This is the lower half of a drone's battery case, including whatever the user pulls it out by.

Datum: the seam plane and the case's front face. The outline at the seam is 36 × 97 mm. The underside slides on two rails 9.75 mm below the seam, at 14.5 mm each side of the middle.

Inside lie two stacked cells, each 31.5 × 84 × 7.7 mm, from 11 mm behind the front. A socket 21 × 7.5 mm is centred on the seam in the front wall, with a circuit board behind it, 7 to 8.6 mm back. The lid has a tongue 0.5 mm thick and 0.4 mm high, 0.6 mm inside the outline, with a 0.3 mm ridge that melts to join the halves.

A catch holds the lid's rear wall, down to 2.7 mm above the seam. Users may pull with 50 N while it is shut. The space behind the case is free. The cells must survive parcel handling. 100,000 a year.

Soft cells need a stiff, closed box in little space, so the tray is an ABS moulding with a 1.1 mm wall. Rounded lower edges of 2.5 mm slide easily and still leave the bottom flat where the rails run.

A rebate along the rim, 0.55 mm deep, takes the lid's tongue with 0.1 mm of play. The ridge melts into it and closes the case by ultrasonic weld. Two short ribs keep circuit board and cells apart in a knock.

The grip is a plate 22 mm wide and 2 mm thick that stands 11 mm out, 5.2 mm below the seam, clear of the catch. Ribs 0.8 mm high on both faces stop fingers slipping. The 50 N bends the rear wall: about 100 N mm on 6 mm³, or 17 MPa. Above it the rear wall leans the other way, so the inner mould half also forms the grip's top and no slide is needed.

The part in FreeCAD (millimetres):

```python
"""Battery tray. The origin is on the seam, in the middle of the case: the front face is at y = -48.5, the underside at z = -9.75.

It is modelled upside down, with z growing from the seam toward the underside, and mirrored at the end."""

import math
import FreeCAD as App
import Part
from FreeCAD import Vector

LEAN = 0.05  # draft of the grip and its ribs
DRAFT = math.tan(math.radians(0.75))  # walls, inner ribs and the socket's notch
RIB = 0.9
PACK_W, PACK_H, PACK_L, PACK_R, PACK_WALL = 36, 19.5, 97, 2.5, 1.1
TONGUE_T, TONGUE_H, DIRECTOR_H = 0.5, 0.4, 0.3  # the tongue locates the lid in the tray's rebate; its sharp ridge starts the ultrasonic weld
WELD_TRAVEL = DIRECTOR_H / 2  # the lid stands on its ridge, and sinks so far as this melts
SOCKET_W, SOCKET_H, SOCKET_L = 21, 7.5, 7  # blade connector, 6 ways at 3 mm pitch
GRIP_W, GRIP_OUT, GRIP_T, GRIP_DROP, GRIP_RIBS, GRIP_RIB_H = 22, 11, 2, 5.2, (4.4, 7.2, 10), 0.8


def round_corners(block, radius):
    """Fillet the upright edges of a block."""
    return block.makeFillet(radius, [e for e in block.Edges if abs(e.tangentAt(e.FirstParameter).z) > 0.5])


def tapered_block(at, length, width, radius, z_tip, z_root, slope=LEAN):
    """A block with round corners, length along x, that has these sizes at its tip and grows toward its root."""
    block = rib((-length / 2, 0), (length / 2, 0), z_tip, z_root, width, slope)
    return round_corners(block, radius).translated(at)


def rib(a, b, z_tip, z_root, thick=RIB, slope=DRAFT):
    """A drafted plate from a to b in plan."""
    a, b = Vector(a[0], a[1], 0), Vector(b[0], b[1], 0)
    high, long, way = abs(z_root - z_tip), (b - a).Length, (b - a).normalize()
    up, grow = Vector(0, 0, 1 if z_root > z_tip else -1), high * slope
    across = way.cross(up)
    plate = Part.makeWedge(0, 0, -thick / 2, -thick / 2 - grow, -grow,
                           long, high, thick / 2, thick / 2 + grow, long + grow)
    plate.Placement = App.Placement(a + Vector(0, 0, z_tip), App.Rotation(way, up, across, "XYZ"))
    return plate


def prism(corners, way):
    points = [Vector(*corner) for corner in corners]
    return Part.Face(Part.makePolygon(points + points[:1])).extrude(Vector(*way))


def socket_notch():
    return rib((0, -PACK_L / 2 - 1), (0, PACK_WALL + 1 - PACK_L / 2), SOCKET_H / 2 + 0.05, -1, SOCKET_W + 0.1)


def over_grip(long):
    """Between the tray's rim and its grip, from inside the rear wall outward."""
    y, half, flare = PACK_L / 2 - PACK_WALL / 2, GRIP_W / 2 + 0.3, 0.1 * GRIP_DROP
    return prism([(-half - flare, y, 0), (half + flare, y, 0), (half, y, GRIP_DROP), (-half, y, GRIP_DROP)], (0, long, 0))


def tub(wall):
    """The drafted case, inset by wall, with a round edge at the underside."""
    high, radius = PACK_H / 2 - wall, PACK_R + 0.5 - wall
    shrink = high * DRAFT
    w, l = PACK_W / 2 - wall, PACK_L / 2 - wall
    x, y = w - radius, l - radius  # centre of the corner
    parts = [
        prism([(-w, -y, 0), (w, -y, 0), (w - shrink, -y, high), (shrink - w, -y, high)], (0, 2 * y, 0)),
        prism([(-x, -l, 0), (-x, l, 0), (-x, l - shrink, high), (-x, shrink - l, high)], (2 * x, 0, 0)),
    ]
    for turn, sx, sy in ((0, 1, 1), (90, -1, 1), (180, -1, -1), (270, 1, -1)):
        corner = Part.makeCone(radius, radius - shrink, high, Vector(0, 0, 0), Vector(0, 0, 1), 90)
        corner.rotate(Vector(0, 0, 0), Vector(0, 0, 1), turn)
        corner.translate(Vector(sx * x, sy * y, 0))
        parts.append(corner)
    body = parts[0].multiFuse(parts[1:]).removeSplitter()
    return body.makeFillet(PACK_R - wall, [e for e in body.Edges if e.CenterOfMass.z > high - 0.01])


def rounded_box(inset, high):
    w, l = PACK_W - 2 * inset, PACK_L - 2 * inset
    return round_corners(Part.makeBox(w, l, high, Vector(-w / 2, -l / 2, 0)), PACK_R + 0.5 - inset)


front, rear = -PACK_L / 2, PACK_L / 2
half = tub(0).cut(tub(PACK_WALL))
adds = [rib((x - 2.5, front + SOCKET_L + 2.2), (x + 2.5, front + SOCKET_L + 2.2), 0.5, PACK_H / 2 - 0.5) for x in (-12, 12)]  # between board and cells
adds.append(over_grip(2).common(prism([(-PACK_W, y, z) for y, z in ((0, -1), (rear + 0.1, -1), (rear + 0.3, GRIP_DROP + 1), (0, GRIP_DROP + 1))], (2 * PACK_W, 0, 0))))
adds.append(tapered_block(Vector(0, rear + GRIP_OUT / 2 - 0.3, 0), GRIP_W, GRIP_OUT + 0.4, 0.5, GRIP_DROP + GRIP_T, GRIP_DROP))  # the pack is drawn out by this
adds += [rib((1 - GRIP_W / 2, rear + y), (GRIP_W / 2 - 1, rear + y), GRIP_DROP + GRIP_T / 2 + way * (GRIP_T / 2 + GRIP_RIB_H), GRIP_DROP + GRIP_T / 2, 1, LEAN) for y in GRIP_RIBS for way in (1, -1)]
for shape in adds:
    half = half.fuse(shape).removeSplitter()

play, tongue = 0.1, TONGUE_H + DIRECTOR_H - WELD_TRAVEL
rebate = rounded_box(PACK_WALL - TONGUE_T - play, tongue).cut(rounded_box(PACK_WALL + 2 * play, tongue))
half = half.cut(rebate).cut(socket_notch()).removeSplitter()

result = half.mirror(Vector(0, 0, 0), Vector(0, 0, 1))
Part.show(result)
```
